Design the main body of a body-powered finger: it turns on the knuckle and carries a stump ring and a fingertip linkage.

Datum: knuckle pin axis, x toward the fingertip, z toward the finger's back, mm.

- Pins: 4 mm at (0, 0), running; 3 mm at (37.2, 2.4) and (63.5, 1.8), fixed, stems headed to 2.3.
- Base: fork 9.2 wide, widening to 11.2 between 5 and 8.5 from the knuckle; front face 11.35 from the knuckle up to 49° from x, then leaning 15.4° back to stop the straight finger. Stop face at 102° from x, 6.4 to 8.2 out, met after 70° of bend.
- Bar, 4 thick, from (2.9, 8.6) to (74.1, −13.5), arching to z = 15 near x = 29. It slides 10 back as the finger bends.
- Ring: lug 4.6 wide, radius 2.7, on the middle pin; swings 20° each way. Its band, 21.6 across and round on top, runs from 1.6 behind that pin to 7.4 ahead, with its top 2.8 below. A spur on the lug, radius 4.2, its upper face at 182° from x, ends the swing with the band's front down.
- Link on the front pin: 5.8 wide, turns 8.5°. Its sprung ridges, at (55.2, 5.0), reach 3.84 off centre.
- Fingertip heel: turns about (71.6, −7.9), radius 7 at its sides, 10 in the middle.

Loads: 40 N from the stump; 1.5 N·m on the stop. 100 a year, each to measure.

Each shell is made to measure, so I print it, in PLA for stiffness. It lies on a flat cut into its back, which runs the layers along the finger, the way that it bends.

The body is a thick arch with one narrow passage, 5.2 wide, for bar and lug. At the rear a tongue, 8.6 wide, enters the fork. The stop is the hard case: 1.5 N·m at 7.3 mm is about 205 N. The tongue's spur therefore has a 1.8 fillet at its root, and the neck over the bore grows to a radius of 4.8, which leaves 2.8 of wall. Ahead of the hub the tongue flares to 10.6, because the bar's passage splits it into two ribs.

Under the middle pin a pocket, 14 wide, lets the ring swing, and its roof ends the swing one way. In front, a 6.4 notch takes the link, with a groove in each cheek for the ridges, and a round socket clears the heel. A window opens through both sides.

CAD program (CadQuery, mm):

```python
"""Shell. Sizes are in the brief's axes, but the ring's are from PIN_C, and those from SHELL_END to FLARE are from PIN_E, with x along the fingertip, which droops 28°. The finished solid is turned 18.4° about the knuckle pin, fingertip down, so that the flat on its back lies level, on top."""

import math
import cadquery as cq

MOUTH, THROAT, THROAT_LAND = 2.4, 1.7, 0.3
DRILL_POINT = 118  # shoulder and mouth are the cones that the drills leave
EYE = 2.7
HUB = 3.9
GAP = 0.3  # beside a moving member
SEAM = 0.1  # between faces that stop each other
EYE_LEAD_IN = 0.2
PIN_KINDS = {"Link pin": 3, "Long pin": 3, "Knuckle pin": 4}  # diameter of the shank
PIN_B = (0, 0)  # base and shell
PIN_C = (37.2, 2.4)  # shell and ring
PIN_D = (63.5, 1.8)  # shell and distal link
PIN_E = (71.6, -7.9)  # distal link and tip
HELD = [(PIN_C, "Long pin", 6), (PIN_D, "Link pin", 4.6)]  # the pins that the shell holds, and how far out their shoulders lie
KNUCKLE_BEND = 70
LINK_GIVE = 8.5
RING_SWING = 20
ARCH = [(-26, 3.4, 5.5, 1.8), (-16, 5.7, 9.6, 1.8), (-6, 7.3, 13, 1.75), (4, 8.2, 15.5, 1.85), (14, 8.8, 17.1, 2.1), (24, 10, 17.4, 1.95),
        (34, 11.1, 16.6, 1.8), (44, 11.3, 14.5, 1.75), (54, 11, 11.1, 1.75), (64, 10.6, 6.7, 1.75), (74, 10.3, 1.4, 1.75)]
ARCH_DEPTH = 21
FLAT_AT, FLAT_SLOPE = (6, 13.6), 18.4  # the flat on base and shell, on which the shell is printed
SEAM_RADIUS, SEAM_KINK = 11.4, 49  # below its kink the seam is an arc round pin B
SEAM_LIFT = 0.5  # of the shell's kink, which opens the arc to a running gap of 0.4
BELLY = [(15.3, 8.7), (26.2, 8.9), (36.1, -0.3), (56.1, 0.2), (68, -5.2)]
KEEL, KEEL_Z, KEEL_HEIGHT = [(13.4, 4.7), (28.4, 5.8)], 7.3, 1.7  # the ribbed floor ahead of the knuckle pin: x, half width
EDGE_BEVEL = 0.45
WINDOW = [(32.4, 11), (34.6, 13.3), (44, 11.3), (53.4, 7.8), (52.2, 4.6), (38.7, 4.4)]
WINDOW_CORNER = 1.6
RIB_RADIUS, RIB_PITCH = 0.22, 0.8
SILL_RIBS = [(40.5, 17), (50, 14)]  # x, length of the first and the last: across the windows' sill
BELLY_RIBS = [(46.5, 17.5), (55.5, 15)]  # under the shell, ahead of the ring
KEEL_RIBS = [(14.7, 8.8), (27.1, 11)]
CROWN_STEPS, STEP_FROM, STEP_PITCH, STEP_SWEEP = 7, 18.3, 1.1, (2.4, 2.6)  # fine curved grooves ahead of the flat; each runs back so far, at this half width
TOE = (2, -4.3)
TONGUE_WIDTH = 8.6  # of the shell, in the base's fork
TONGUE_TOP, TONGUE_BLEND = [(3, 5.5), (7.2, 7.4), (7.2, 9.9)], 3.7  # it passes under pin A and blends into the seam with this radius
TONGUE_FLARE = [(5, TONGUE_WIDTH / 2), (8.5, 5.3), (13, 5.3)]  # radius, half width: it widens inside the base's cheeks, where the bar's way parts it
TONGUE_ROOT = [(15.5, 7.6), (12, 2.4)]  # deep enough for the stops' loads
SPUR = [(6.5, TONGUE_WIDTH / 2), (8.2, 2.2)]  # radius, half width
STOP_AT, SPUR_FILLET = 102, 1.8  # the angle of the base's stop round pin B; the radius at the spur's root
NECK_RADIUS, NECK_FROM = 4.8, 92  # the wall over pin B, which the load on the spur stretches
WAY_ROOF = [(3, 11.9), (13, 14.7), (23, 15.6), (33, 14.9), (43, 12.3), (52, 7.4), (62, -2)]
WAY_FLOOR = [(3, 5.5), (12, 7.7), (21, 8.5), (27, 8.5), (30.5, 7.5), (34, 5.8), (40, 2.1), (47, -3)]
TIP_DROOP = 28
SHELL_END = -7.1
HEEL = [(7.5, 8.2), (8.15, 7), (9.4, 5), (10.6, 2.6)]  # the socket in which the heel turns: radius round pin E, half width
LINK_WIDTH = 5.8
TAIL_END = -22
TAIL_ROOT = 7.2
TAIL_TOP = 4.7
ARM_ROOT = -13.9
CLICK_FROM, CLICK_TO, CLICK_Z = -21.8, -19.4, 3.7
CLICK = [(0, 0.15), (-1.1, 0.8)]  # half the ridge's section: y from its crest, z
CLICK_SPLAY = 5.5  # degrees that an arm turns until its ridge is clear. It isn't strained at rest, since nylon creeps
FLARE = [(-18, 2.6), (SHELL_END, 6.6)]  # the shell's mouth from below: x, half width
STUMP = (18.4, 19.2)
RING_WALL = 1.6
RING_WIDTH = 9
RING_BACK, RING_DROP = -1.6, 2.8  # its rear edge and its top
LUG_WIDTH = 4.6  # the bar's way is as wide as its slot
RING_SPUR = (4.2, 182, 200)  # radius, from, to: ends its swing
RING_POCKET = 14  # width of its recess in the shell


def polar(radius, angle, centre=(0, 0)):
    return centre[0] + radius * math.cos(math.radians(angle)), centre[1] + radius * math.sin(math.radians(angle))


def turned(point, angle, centre=(0, 0)):
    """The point, turned upward about the centre."""
    x, z = point[0] - centre[0], point[1] - centre[1]
    return polar(math.hypot(x, z), math.degrees(math.atan2(z, x)) + angle, centre)


def in_tip(point):
    return turned((point[0] - PIN_E[0], point[1] - PIN_E[1]), TIP_DROOP)


def spot(point):
    return point[0], 0, point[1]


LINK_PIN = in_tip(PIN_D)


def distal(tool):
    """The tool, brought from the fingertip's axes to the shell's."""
    return tool.rotate((0, 0, 0), (0, 1, 0), TIP_DROOP).translate(spot(PIN_E))


def side_view(width):
    """The plane of a side profile that is then extruded by this width, across the finger."""
    return cq.Workplane("XZ", origin=(0, width / 2, 0))


def prism(points, width):
    """A side profile, drawn across the finger."""
    return side_view(width).polyline(points).close().extrude(width)


def disc(centre, radius, width):
    return side_view(width).moveTo(*centre).circle(radius).extrude(width)


def sector(radius, start, end, width):
    return (
        side_view(width)
        .lineTo(*polar(radius, start))
        .threePointArc(polar(radius, (start + end) / 2), polar(radius, end))
        .close()
        .extrude(width)
    )


def mirrored(side):
    """Half a section, and its other half across the first coordinate's zero."""
    return [*side, *[(-u, v) for u, v in side[::-1]]]


def both_sides(side):
    """Half a plan, and its other half across the finger."""
    return [*side, *[(x, -y) for x, y in side[::-1]]]


def wheel(rim):
    """A round across the finger. Its rim is given as radius and half width."""
    return cq.Workplane("XY").polyline(both_sides([(0, rim[0][1]), *rim])).close().revolve(360, (0, 0, 0), (0, 1, 0))


def loft(sections):
    return cq.Workplane(obj=cq.Solid.makeLoft([section.val() for section in sections]))


def oval_point(angle, half, high, fullness):
    c, s = (round(f(math.radians(angle)), 9) for f in (math.cos, math.sin))
    return half * math.copysign(abs(c) ** (2 / fullness), c), high * math.copysign(abs(s) ** (2 / fullness), s)


def arch():
    """The skin of base and shell."""
    sections = []
    for x, half, crown, fullness in ARCH:
        points = [oval_point(angle, half, ARCH_DEPTH, fullness) for angle in range(0, 181, 10)]
        sections.append(
            cq.Workplane("YZ", origin=(x, 0, 0))
            .spline([(y, z + crown - ARCH_DEPTH) for y, z in points], parameters=list(range(len(points))))
            .close()
        )
    above_flat = (
        cq.Workplane("XY")
        .box(200, 60, 60, centered=(True, True, False))
        .rotate((0, 0, 0), (0, 1, 0), -FLAT_SLOPE)
        .translate(spot(FLAT_AT))
    )
    return loft(sections).cut(above_flat)


def behind_seam(play, lift):
    """All that lies on the base's side of the seam."""
    upward = 90 + FLAT_SLOPE - 3
    kink = polar(lift, upward, polar(SEAM_RADIUS + play, SEAM_KINK))
    radius, top = math.hypot(*kink), polar(12, upward, kink)
    middle = polar(radius, math.degrees(math.atan2(kink[1], kink[0])) / 2)
    return (
        side_view(30)
        .moveTo(radius, 0)
        .threePointArc(middle, kink)
        .lineTo(*top)
        .lineTo(-30, top[1])
        .lineTo(-30, -20)
        .lineTo(radius, -20)
        .close()
        .extrude(30)
    )


def tongue_sides():
    """The tongue's sides, from under pin A to the seam."""
    top = [polar(NECK_RADIUS, NECK_FROM), *TONGUE_TOP]
    belly = [BELLY[0], on_line(TOE, BELLY[0], TONGUE_FLARE[0][0] - GAP)]
    return (
        prism([*top, (BELLY[0][0], top[-1][1]), *belly, polar(HUB, 45)], 2 * TONGUE_WIDTH)
        .edges(cq.selectors.NearestToPointSelector(spot(top[2])))
        .fillet(TONGUE_BLEND)
        .intersect(wheel(TONGUE_FLARE))
    )


def hub():
    """The tongue's end round pin B, with its spur."""
    face, reach = STOP_AT + KNUCKLE_BEND, SPUR[-1][0] + 1
    root = polar(NECK_RADIUS, face)
    return (
        side_view(TONGUE_WIDTH)
        .moveTo(*polar(NECK_RADIUS, NECK_FROM))
        .threePointArc(polar(NECK_RADIUS, (NECK_FROM + face) / 2), root)
        .lineTo(*polar(reach, face))
        .lineTo(-reach, -HUB)
        .lineTo(*polar(HUB, 270))
        .threePointArc(polar(HUB, 285), polar(HUB, 300))
        .close()
        .extrude(TONGUE_WIDTH)
        .edges(cq.selectors.NearestToPointSelector(spot(root)))
        .fillet(SPUR_FILLET)
        .intersect(wheel(SPUR))
    )


def clicks(play, run_out):
    """The grooves for the ridges on the link's arms."""
    return (
        cq.Workplane("YZ", origin=(CLICK_FROM - ARM_ROOT - run_out, 0, 0))
        .polyline(both_sides(CLICK))
        .close()
        .extrude(CLICK_TO - CLICK_FROM + 2 * run_out)
        .rotate((0, 0, 0), (0, 0, 1), -CLICK_SPLAY)
        .translate((ARM_ROOT, LINK_WIDTH / 2 + GAP + play, CLICK_Z))
        .mirror("XZ", union=True)
    )


def ribs(line, ends):
    """Fine ribs across a face, whose side view is that line."""
    count = round((ends[1][0] - ends[0][0]) / RIB_PITCH)
    rows = [[a + (b - a) * i / count for a, b in zip(*ends)] for i in range(count + 1)]
    return cq.Workplane("XY").newObject([disc(on_line(*line, x), RIB_RADIUS, length).val() for x, length in rows])


def on_line(a, b, x):
    return x, a[1] + (b[1] - a[1]) * (x - a[0]) / (b[0] - a[0])


def skin(solid):
    return max(solid.faces().vals(), key=lambda face: face.Area())


def height(face, x, y):
    """Of the face over that point, neared from above in steps as long as the clearance."""
    z = 20
    while (clearance := cq.Vertex.makeVertex(x, y, z).distance(face)) > 1e-4:
        z -= clearance
    return z


def crown_steps(face):
    """The grooves ahead of the shell's flat."""
    back, half = STEP_SWEEP
    for i in range(CROWN_STEPS):
        plan = [(STEP_FROM + i * STEP_PITCH - back * share ** 2, half * share) for share in (-1, -0.7, -0.35, 0, 0.35, 0.7, 1)]
        path = cq.Workplane("XY").spline([(x, y, height(face, x, y) + SEAM) for x, y in plan])
        start = cq.Plane(origin=path.val().startPoint(), normal=path.val().tangentAt(0))
        yield cq.Workplane(start).circle(RIB_RADIUS).sweep(path)


def cone(large, small):
    """The depth of a drill's point between two diameters."""
    return (large - small) / 2 / math.tan(math.radians(DRILL_POINT / 2))


def mouth_depth(diameter):
    """From a pin's shoulder out to where the mouth has its full size."""
    return cone(diameter, THROAT) + THROAT_LAND + cone(MOUTH, THROAT)


def pin_hole(diameter):
    """Through both cheeks: bore, shoulder, throat and mouth."""
    throat = -cone(diameter, THROAT)
    return (
        cq.Workplane("XY")
        .polyline([(0, 25), (0, -10), (MOUTH / 2, -10), (MOUTH / 2, -mouth_depth(diameter)), (THROAT / 2, throat - THROAT_LAND), (THROAT / 2, throat),
                   (diameter / 2, 0), (diameter / 2, 25)])
        .close()
        .revolve(360, (0, 0, 0), (0, 1, 0))
    )


def shell_blank():
    slot, notch = LUG_WIDTH + 2 * GAP, LINK_WIDTH + 2 * GAP
    whole = arch()
    part = whole.intersect(prism([TOE, *BELLY, (80, BELLY[-1][1]), (80, 25), (TOE[0], 25)], 30))
    rim = []
    for edge in skin(part).outerWire().Edges():
        middle = edge.positionAt(0.5)
        if abs(middle.y) > 4 and TOE[0] + 1 < middle.x < BELLY[-1][0]:
            rim.append(edge)
    part = part.newObject(rim).chamfer(EDGE_BEVEL)

    # the windows
    windows = (
        side_view(30)
        .moveTo(*WINDOW[1])
        .threePointArc(WINDOW[2], WINDOW[3])
        .lineTo(*WINDOW[4])
        .lineTo(*WINDOW[5])
        .lineTo(*WINDOW[0])
        .close()
        .extrude(30)
        .edges("|Y")
        .fillet(WINDOW_CORNER)
    )
    part = part.cut(windows)
    part = part.newObject([edge for wire in skin(part).innerWires() for edge in wire.Edges()]).chamfer(EDGE_BEVEL)

    part = part.cut(behind_seam(SEAM / 2, SEAM_LIFT))
    beyond_end = cq.Workplane("XY").box(60, 60, 80, centered=(False, True, True)).translate((SHELL_END, 0, 0))
    part = part.cut(distal(beyond_end))
    part = part.union(ribs(WINDOW[4:], SILL_RIBS))
    part = part.union(ribs(BELLY[2:4], BELLY_RIBS))
    for step in crown_steps(skin(whole)):
        part = part.cut(step)
    keel = loft([
        cq.Workplane("YZ", origin=(x, 0, 0)).polyline(mirrored([(half, KEEL_Z), (half + KEEL_HEIGHT, KEEL_Z + KEEL_HEIGHT)])).close()
        for x, half in KEEL
    ])
    part = part.union(keel).union(ribs([(x, KEEL_Z) for x, _ in KEEL], KEEL_RIBS))

    # tongue into the base
    part = part.union(hub())
    part = part.union(prism([PIN_B, polar(NECK_RADIUS, NECK_FROM), TONGUE_TOP[0], *TONGUE_ROOT, polar(HUB, -60)], TONGUE_WIDTH))
    part = part.union(tongue_sides())

    # the bar's way
    way = (
        side_view(slot)
        .moveTo(*WAY_ROOF[0])
        .spline(WAY_ROOF[1:], includeCurrent=True)
        .lineTo(*WAY_FLOOR[-1])
        .spline(WAY_FLOOR[-2::-1], includeCurrent=True)
        .close()
        .extrude(slot)
    )
    part = part.cut(way)

    # room for the ring: its lug and spur, and a pocket whose roof ends its swing
    across = STUMP[0] + 2 * RING_WALL
    roof = math.sqrt(across ** 2 - slot ** 2) / 2 - across / 2 - RING_DROP  # the ring's top, beside the slot
    edge = turned((RING_BACK + RING_WIDTH + GAP, roof), RING_SWING)
    for room in (
        disc((0, 0), EYE + GAP, slot),
        sector(RING_SPUR[0] + GAP, RING_SPUR[1] - RING_SWING, 270, slot),
        prism([(0, 0), (-2, 4), (8, 1), (8, -5), (-6, -5), (-6, 1.5)], slot),
        prism([turned((RING_BACK - 2, roof), RING_SWING), edge, (edge[0] + 2, -5), (0, -5)], RING_POCKET),
    ):
        part = part.cut(room.translate(spot(PIN_C)))

    # room for the distal link and the tip's heel
    root, stop = (LINK_PIN[0] - SEAM / 2, TAIL_ROOT + 0.2), turned((TAIL_END, TAIL_TOP + SEAM / 2), -LINK_GIVE, LINK_PIN)
    back = on_line(root, stop, TAIL_END - 2.3)  # out in the windows
    flare = loft([
        cq.Workplane("XY", origin=(0, 0, z))
        .polyline(both_sides([(FLARE[0][0], FLARE[0][1] - narrow), (FLARE[1][0] + 1, FLARE[1][1] + 1 - 3 * narrow)]))
        .close()
        for z, narrow in ((-1, 0), (2.6, 1))
    ])
    for room in (
        prism([(0, 12), (root[0], 12), root, back, (back[0], -5), (0, -5)], notch),
        wheel(HEEL),
        clicks(SEAM / 2, GAP),
        flare,
    ):
        part = part.cut(distal(room))
    return part


bore = PIN_KINDS["Knuckle pin"]
part = shell_blank().cut(disc(PIN_B, bore / 2, 30))
part = part.edges("%CIRCLE").filter(lambda edge: abs(edge.radius() - bore / 2) < 1e-6).chamfer(EYE_LEAD_IN)
for centre, kind, shoulder in HELD:
    part = part.cut(pin_hole(PIN_KINDS[kind]).translate((centre[0], -shoulder, centre[1])))

result = part.rotate((0, 0, 0), (0, 1, 0), FLAT_SLOPE)
```
